Inside the base of a robot arm, a servo hangs shaft up beside a reducer and drives it by a toothed belt. You design what holds the servo and lets the belt be tensioned.

Datum: the motor's axis and its flange face; x points along the belt. The motor is 80 mm square and weighs 2 kg, with a 70 mm pilot 2.5 high and four screws M5 × 14 through its 8 mm flange on a 90 mm circle, at 45°. Its shaft is 26 long; the pulley needs 20 of that and 0.5 clearance below it.

Two ledges in the casting carry the part from above. They have M5 threads at x = ±22, y = ±50, within a space 94 long and 115 wide. Below the ledges the motor has room to come 10 mm nearer to the reducer. The belt needs 2 mm of adjustment either way and pulls with up to 160 N. Its teeth are 2 mm high, and the flanges of both pulleys stand 2 mm above the pulleys' teeth. Dry and enclosed. 120 a year.

The shaft settles the thickness: 26 - 20 - 0.5 leaves 5.5 mm at most. I take 5 mm S235, in which the motor's M5 screws still get a full 5 mm of thread. Aluminium of that thickness would hold those threads less well.

The outline is 84 × 114. Across the belt that leaves 0.5 mm each side in the 115 mm space, so the plate doesn't rub as it slides; the slots guide it, with 0.25 mm each side of the screws. Along the belt, 10 mm are free and the adjustment uses less than half.

Four slots, 9.5 × 5.5, run along the belt and let the plate move 4.5 mm in all. The belt goes on before the plate's screws, with the plate held just below the ledges and the motor 7 mm nearer to the reducer: to pass a flange it must stand 4 mm further out round half the pulley, which takes 4π = 13 mm of its length, and the 2.25 mm that the slots give inward free only 4.5, and the 5 mm that the space gives only 10. It is then tensioned by sliding the motor back. The central hole is 70.3, so the pilot centres the motor with 0.15 a side.

It is a flat part, so laser cutting does it all but the threads. Tumbling takes off the burr, and it is zinc plated.

CAD program (build123d, mm):

```python
"""Motor plate 1."""

import math
from collections import namedtuple
from build123d import *

DOWN = (0, 0, -1)
RIGHT = (1, 0, 0)
FAR = (0, 1, 0)
PITCH = {3: 0.5, 4: 0.7, 5: 0.8, 6: 1, 8: 1.25, 10: 1.5, 12: 1.75, 16: 2}
CLEAR = {3: 3.4, 4: 4.5, 5: 5.5, 6: 6.6, 8: 9, 10: 11, 12: 13.5, 16: 18}
LEAD_IN = 0.5
Servo = namedtuple("Servo", "name side length ft pilot pcd m shaft shaft_l sockets grams")
MAIN_SERVO = Servo("400 W 1.27 N m, flat", 80, 90, 8, 70, 90, 5, 14, 26, (16, 44), (1650, 350))
J1_PLATE_T = 5
BRACKET_T = 3


def facing(point, z_dir, x_dir=None):
    """A place at a point with its z axis along a direction."""
    return Plane(point, x_dir or (FAR if z_dir[0] else RIGHT), z_dir).location


def ring(place, pcd, count, start=0):
    """Points on a bolt circle."""
    turns = [math.radians(start + 360 * k / count) for k in range(count)]
    return [tuple((place * Pos(pcd / 2 * math.cos(t), pcd / 2 * math.sin(t))).position) for t in turns]


def corners(size, at):
    """The four points of a level rectangle."""
    return [(at[0] + i * size[0] / 2, at[1] + j * size[1] / 2, at[2]) for i in (-1, 1) for j in (-1, 1)]


def shape(points):
    """A face through corners (x, y) or (x, y, radius)."""
    face = Face(Wire.make_polygon([p[:2] for p in points]))
    for p in points:
        if p[2:] and p[2]:
            face = face.fillet_2d(p[2], [face.vertices().sort_by_distance((*p[:2], 0))[0]])
    return face


Holes = namedtuple("Holes", "kind d depth points way blind fine", defaults=(DOWN, False, 0))


def pitch_of(h):
    return h.fine or PITCH[h.d]


def pilot(h):
    """Diameter and depth of the drilling under a tapped or reamed hole."""
    if h.kind == "tap":
        return round(h.d - pitch_of(h) + 0.01, 1), h.depth + 3 * pitch_of(h)
    return (round(h.d - (0.2 if h.d <= 13 else 0.5), 1), h.depth + 1.5) if h.kind == "ream" else (h.d, h.depth)


def holes(patterns):
    for h in patterns.values():
        r = h.d / 2
        profile = [(0, 0), (r + LEAD_IN, 0), (r, LEAD_IN), (r, h.depth)] if h.kind == "seat" else [(0, 0), (r, 0), (r, h.depth)]
        if h.blind:
            d, depth = pilot(h)
            profile += [(d / 2, h.depth), (d / 2, depth)] * (d < h.d) + [(0, depth + 0.3 * d)]
        else:
            profile += [(0, h.depth)]
        with Locations([facing(p, h.way) for p in h.points]):
            add(Solid.revolve(Plane.XZ * shape(profile), 360, Axis.Z), mode=Mode.SUBTRACT)


def motor_holes(s, at=(0, 0)):
    """Threads for a servo on a plate."""
    t = J1_PLATE_T if s.side == 80 else BRACKET_T
    return {"motor screws": Holes("tap", s.m, t, ring(Pos(*at, t), s.pcd, 4, 45))}


J1_PLATE_SCREWS = corners((44, 100), (0, 0, 0))
s = MAIN_SERVO
length = 84
width = 114
thickness = J1_PLATE_T
screws = J1_PLATE_SCREWS
m = 5

with BuildPart() as plate:
    with BuildSketch():
        RectangleRounded(length, width, 4)
        Circle(s.pilot / 2 + 0.15, mode=Mode.SUBTRACT)
        with Locations([p[:2] for p in screws]):  # slots tension the belt
            SlotOverall(CLEAR[m] + 4, CLEAR[m], mode=Mode.SUBTRACT)
    extrude(amount=thickness)
    holes(motor_holes(s))

result = plate.part
```
